This plate closes a flail mower's right end and carries rotor and motor; 200 a year. Positions are (rearward, up) in mm from the rotor's axis, which is 260 above ground. The 4 mm shell welded to it folds through (-327, 85), (-327, 193), (-156, 310), (80, 310), (363, 187), (427, 123), (427, 10), with a 20 mm bar at (-323, 75). The rotor's housing has a 110 mm pilot and four M12 on 166 mm, at 45 degrees; its 55 mm shaft enters from below, and a plug 59.5 mm wide, bolted to the housing, then closes that way in. The motor's 50 mm shaft is at (150, 478), with four M12 on 140 mm, at 45 degrees to the line of centres; it slides 20 mm toward the rotor and 14 mm away. M12 bolts hold skids at (-195, -60) and (210, -60), and a roller at (285, -45) and (365, -45). Belt-case posts take M10 at (51, 162) and (151, 347). A lost hammer loads the housing with 11 kN; belt pull is about 3 kN.

One plate carries both the rotor's bearing and the motor, so the belt's pull stays within it and the shafts keep their distance. I laser-cut it from 8 mm S355, which also gives every hole and slot in one set-up.

The outline stands 6 mm outside the shell's folds, as a ledge for the fillet weld. Above the shell it rises as a broad tongue, 240 mm across its rounded top, to hold the motor.

The four motor bolts and the shaft pass through parallel slots along the line of centres. Their centres travel 34 mm, for the 20 mm in and 14 mm out. The shaft's slot is 58 mm wide, 4 mm clear on each side.

The housing's hole is 110.3 mm. From it a slot 60 mm wide runs down through the lower edge, so the 55 mm shaft can be lifted in with the rotor complete. That edge is 135 mm below the axis, which leaves 125 mm to the ground.

The model, in OpenSCAD:

```openscad
/*
Right end plate. It rises behind the belt case and carries the motor in slots, by which the belt is tensioned.

The origin is on the ground, 710 mm behind the rotor's axis; y points to the rear, z up, and x inward from the plate's outer face.
*/

$fn = 192;

CLEAR_10 = 11;
CLEAR_12 = 13.5;
END_T = 8;
END_PLATE = [[-1043, 125, 165], [-1043, 456, 12], [-868, 576, 12], [-629, 576, 12], [-343, 452, 12], [-277, 386, 12], [-277, 200, 30], [-345, 125, 30]];
ROTOR = [-710, 260];
HOUSING_PILOT = 110;
HOUSING_PCD = 166;
ROTOR_SLOT = 60;
MOTOR = [-560, 738];
BELT_LEAN = atan2(MOTOR[1] - ROTOR[1], MOTOR[0] - ROTOR[0]);
// the motor slides so far in to change the belt, and so far out as it wears
ADAPTER_PCD = 140;
BELT_SLACK = 20;
BELT_TAKE_UP = 14;
ADAPTER_HOLE = 58;
CASE_R = [135, 116];
CASE_POSTS = [[170, 0], [376, 40]];  // from the rotor along the belt's centres, and to the rear of them
SKID_BOLTS = [[-905, 200], [-500, 200]];
BRACKET_BOLTS = [[-425, 215], [-345, 215]];

function xy(p) = [p[0], p[1]];
function unit(v) = v / norm(v);

// The arc of radius r that rounds corner p between its neighbours a and b.
function corner(a, p, b, r) =
    let (
        u = unit(a - p),
        v = unit(b - p),
        half = acos(u * v) / 2,
        centre = p + unit(u + v) * r / sin(half),
        from = p + u * r / tan(half) - centre,
        start = atan2(from[1], from[0]),
        turn = sign(cross(p - a, b - p)) * (180 - 2 * half),
        steps = ceil($fn * abs(turn) / 360)
    )
    [for (k = [0 : steps]) polar(centre, r, start + turn * k / steps)];

// A polygon whose corners are rounded by their third number.
module outline(points) {
    n = len(points);
    polygon([
        for (i = [0 : n - 1])
            each corner(xy(points[(i + n - 1) % n]), xy(points[i]), xy(points[(i + 1) % n]), points[i][2])
    ]);
}

// The closed path of a belt round wheels [u, v, radius].
module lap(wheels) {
    hull()
        for (w = wheels)
            translate(xy(w)) circle(w[2]);
}

// Points evenly spaced on a pitch circle.
function ring(pcd, count, start = 0, centre = [0, 0]) =
    [for (k = [0 : count - 1]) polar(centre, pcd / 2, start + 360 * k / count)];

function polar(point, distance, angle) = point + distance * [cos(angle), sin(angle)];

// Round holes.
module holes(points, d) {
    for (p = points)
        translate(p) circle(d = d);
}

// Slots along the belt's centres, in which the motor slides.
module belt_slots(points, width) {
    for (p = points)
        hull()
            holes([polar(p, -BELT_SLACK, BELT_LEAN), polar(p, BELT_TAKE_UP, BELT_LEAN)], width);
}

// The rotor is lifted in through the slot, which a plug then closes.
module end_plate_holes() {
    holes([ROTOR], HOUSING_PILOT + 0.3);
    translate([ROTOR[0] - ROTOR_SLOT / 2, 0]) square([ROTOR_SLOT, ROTOR[1]]);
    holes(concat(ring(HOUSING_PCD, 4, 45, ROTOR), SKID_BOLTS, BRACKET_BOLTS), CLEAR_12);
}

POSTS = [for (p = CASE_POSTS) polar(polar(ROTOR, p[0], BELT_LEAN), p[1], BELT_LEAN - 90)];
ADAPTER_BOLTS = ring(ADAPTER_PCD, 4, BELT_LEAN + 45, MOTOR);

rotate([90, 0, 90])
    linear_extrude(END_T)
        difference() {
            union() {
                outline(END_PLATE);
                lap([concat(ROTOR, CASE_R[0] - 2), concat(MOTOR, CASE_R[1] + 4)]);
                lap([concat(polar(ROTOR, 150, BELT_LEAN), CASE_R[0]), concat(MOTOR, CASE_R[1] + 4)]);
            }
            end_plate_holes();
            belt_slots(ADAPTER_BOLTS, CLEAR_12);
            belt_slots([MOTOR], ADAPTER_HOLE);
            holes(POSTS, CLEAR_10);
        }
```
